A hand tile cutter stands on six push-in feet, often on a floor that has just been laid.
- Each foot enters a blind round socket in a cast base. The socket is 14 mm across at its mouth, narrows by 1.6 degrees a side and is 37.6 mm deep.
- The socket's rim is about 20.7 mm across and must sit 6 mm above the floor.
- The user's push and the cutter's weight come to about 800 N, and may rest on two feet: 400 N each.
- The foot must stay in when the cutter is lifted or dragged, and go in by hand without glue.
- It must not mark tiles, and must stand water and cement dust.
- 48,000 a year.

EPDM rubber suits wet cement and a finished floor, and the foot is compression moulded in one piece.

The flange is 6 mm high, which sets the base's height, and 20 to 21 mm across, so that it covers the socket's rim. Its lower edge is rounded. The ring on the floor measures about 195 mm², so 400 N gives 2.1 MPa.

The neck is 14.4 mm thick and swells to a 14.6 mm barb 7.5 mm above the shoulder. The socket has narrowed to 13.6 mm there, so the rubber is squeezed by 1 mm and grips without glue. Above the barb the neck tapers to lead in.

A 7 mm bore runs up from the floor through flange and neck. It lets the neck give as it is pushed home, and leaves a wall of about 4 mm. The top is closed by 4 mm of rubber.

The part in FreeCAD (millimetres):

```python
"""Rubber foot."""

import FreeCAD as App
import Part
from FreeCAD import Vector

SOCKET_D = 14
SOCKET_Z = 6

bore, neck = SOCKET_D / 2 - 3.5, SOCKET_D / 2
barb = [(neck + 0.1, SOCKET_Z + 7), (neck + 0.3, SOCKET_Z + 7.5), (neck - 0.6, SOCKET_Z + 12)]

profile = [
    (bore, 0), (10, 0), (10.5, SOCKET_Z), (neck + 0.2, SOCKET_Z), *barb,
    (0, SOCKET_Z + 12), (0, SOCKET_Z + 8), (bore - 0.3, SOCKET_Z + 8),
]
wire = Part.makePolygon([Vector(x, 0, z) for x, z in profile + profile[:1]])
foot = Part.Face(wire).revolve(Vector(0, 0, 0), Vector(0, 0, 1), 360)

bottom = min(foot.Faces, key=lambda f: f.CenterOfMass.z)
rim = max(bottom.Edges, key=lambda e: e.Length)
foot = foot.makeFillet(1.5, [rim])

result = foot
Part.show(result)
```
